Design the arm that carries one motor of a racing quadcopter. Take the motor's axis as datum and look outward from above. One M3 screw clamps the arm between two flat plates 76.4 mm inboard on the centre line, and a second 98.65 mm inboard and 3.05 mm to the right. The motor sits on top, on four M3 screws at 45 degrees to the arm, with opposite holes 16 mm apart on one diagonal and 19 mm on the other. Its 6 mm shaft clip needs room below, and over the screws its winding starts 5.8 mm above its mounting face. A speed controller is taped on top, 52.7 mm inboard, on a pad 20 by 11 mm. A 20 mm strap crosses the craft's middle, 120 mm inboard, turned 53 degrees clockwise from the arm. Thrust is 9.5 N upward; a hard landing gives 50 N, after which the arm must be straight. Keep it light; 600 a year.

The landing decides the section. I rout the arm from 4 mm 7075-T6, 12 mm wide, and pocket it from below to save nearly 4 g; the top stays flat for the tape. The pockets are 8 mm wide and 3 mm deep, which leaves a section modulus of 13.6 mm³. With a lever of 66 mm, 50 N gives 243 MPa, about half of yield. The metal stays full thickness round both clamp screws and under the motor.

At the tip, four lobes surround slots that take a screw on either the 16 or the 19 mm spacing, so the motor fits either way round. The 8 mm opening clears the shaft clip by 1 mm all round. With 4 mm of arm, an M3 x 8 screw enters the motor by 4 mm and stops short of the winding. The root widens round the inner screw and is cut off at an angle, parallel to the strap, to leave its lane free.

The model, in build123d:

```python
"""Arm. Rear left and front right. Origin on the motor's axis, in the middle of the sheet."""

from math import acos, atan2, cos, degrees, hypot, radians, sin, sqrt
from build123d import *

MOTOR_X, MOTOR_Y = 72, 96
MOTOR_RADIUS = hypot(MOTOR_X, MOTOR_Y)  # 240 mm motor diagonal
ARM_ANGLE = atan2(MOTOR_Y, MOTOR_X)
STACK = 30.5  # standard M3 flight-controller pattern
STACK_X = STACK_Y = STACK / 2
BOLT_RADIUS = 43.6  # outer arm screws, on the arms' centre lines
SCREW_HOLE = 3.2  # ISO 273 fine, so that the arms keep their angle
LEAD_IN = 0.3
ARM_T, ARM_W = 4, 12
POCKET_W, POCKET_DEPTH, POCKET_R = 8, 3, 2
POCKETS = [(26, 36), (54, 69), (70.5, 88), (89.5, 106)]  # from and to, along the arm from the craft's middle
ROOT_R = 7.25  # round the stack screw, on arm and clamp plate
BLEND_R = 2
LOBE_R = 5
TIP_NOTCH_R = 5
SHAFT_OPENING = 8
MOUNT_NEAR, MOUNT_FAR = 16, 19  # standard M3 cross of 22xx motors
MOUNT_ANGLE = 45
WAIST_W = 58.2
STRAP_WAY = 21.5  # a 20 mm strap lies flat on the bottom plate, between the arms' roots


def contour(discs):
    """The face inside lines and arcs that run anticlockwise round discs (x, y, r); a negative r is a hollow."""
    normals = []
    for (x0, y0, r0), (x1, y1, r1) in zip(discs, discs[1:] + discs[:1]):
        lean = (r0 - r1) / hypot(x1 - x0, y1 - y0)
        normals.append(atan2(y1 - y0, x1 - x0) - acos(round(lean) if abs(lean) > 1 - 1e-9 else lean))
    ends = [[Vector(x + r * cos(a), y + r * sin(a)) for a in (normals[k - 1], normals[k])] for k, (x, y, r) in enumerate(discs)]
    with BuildSketch(mode=Mode.PRIVATE) as face:
        with BuildLine():
            for k, (start, end) in enumerate(ends):
                TangentArc(start, end, tangent=(-sin(normals[k - 1]), cos(normals[k - 1])))
                if (start - ends[k - 1][1]).length > 1e-6:
                    Line(ends[k - 1][1], start)
        make_face()
    return face.sketch


def across_x(discs):
    return [(x, -y, r) for x, y, r in reversed(discs)]


def leg(hypotenuse, other):
    return sqrt(hypotenuse**2 - other**2)


def lead_in(part, holes, z):
    """The mouths of the screw holes at that height."""
    circles = part.edges().filter_by(GeomType.CIRCLE).filter_by_position(Axis.Z, z, z)
    return [e for e in circles if e.is_closed and any((e.arc_center - Vector(*h, z)).length < 0.01 for h in holes)]


ARM_STACK_HOLE = (STACK_X * cos(ARM_ANGLE) + STACK_Y * sin(ARM_ANGLE) - MOTOR_RADIUS, STACK_Y * cos(ARM_ANGLE) - STACK_X * sin(ARM_ANGLE))
ARM_BOLT_HOLE = (BOLT_RADIUS - MOTOR_RADIUS, 0)

half = ARM_W / 2
lobe = MOUNT_FAR / 2 * cos(radians(MOUNT_ANGLE))
side = [
    (lobe, lobe, LOBE_R),
    (0, lobe + leg(LOBE_R + BLEND_R, lobe), -BLEND_R),
    (-lobe, lobe, LOBE_R),
    (-lobe - leg(LOBE_R + BLEND_R, half + BLEND_R - lobe), half + BLEND_R, -BLEND_R),
]
tip = (lobe + leg(LOBE_R + TIP_NOTCH_R, lobe), 0, -TIP_NOTCH_R)
root = [
    (ARM_STACK_HOLE[0] - ROOT_R + half, 0, half),  # the roots stop short of each other
    (*ARM_STACK_HOLE, ROOT_R),
    (ARM_BOLT_HOLE[0], -half - BLEND_R, -BLEND_R),
]
with BuildPart() as arm:
    with BuildSketch() as outline:
        add(contour([tip] + side + root + across_x(side)))
        with Locations((-MOTOR_RADIUS, 0)):
            Rectangle(WAIST_W, STRAP_WAY, rotation=-degrees(ARM_ANGLE), mode=Mode.SUBTRACT)
        fillet(outline.vertices().sort_by(Axis((0, 0, 0), (sin(ARM_ANGLE), cos(ARM_ANGLE), 0)))[:2], BLEND_R)
        Circle(SHAFT_OPENING / 2, mode=Mode.SUBTRACT)
        with PolarLocations((MOUNT_NEAR + MOUNT_FAR) / 4, 4, MOUNT_ANGLE):
            SlotCenterToCenter((MOUNT_FAR - MOUNT_NEAR) / 2, SCREW_HOLE, mode=Mode.SUBTRACT)
    extrude(amount=ARM_T / 2, both=True)
    with Locations(ARM_STACK_HOLE, ARM_BOLT_HOLE):
        Hole(SCREW_HOLE / 2)
    chamfer(lead_in(arm, [ARM_STACK_HOLE, ARM_BOLT_HOLE], -ARM_T / 2), LEAD_IN)
    with BuildSketch(Plane.XY.offset(-ARM_T / 2)):
        for start, end in POCKETS:
            with Locations(((start + end) / 2 - MOTOR_RADIUS, 0)):
                RectangleRounded(end - start, POCKET_W, POCKET_R)
    extrude(amount=POCKET_DEPTH, mode=Mode.SUBTRACT)

result = arm.part
```
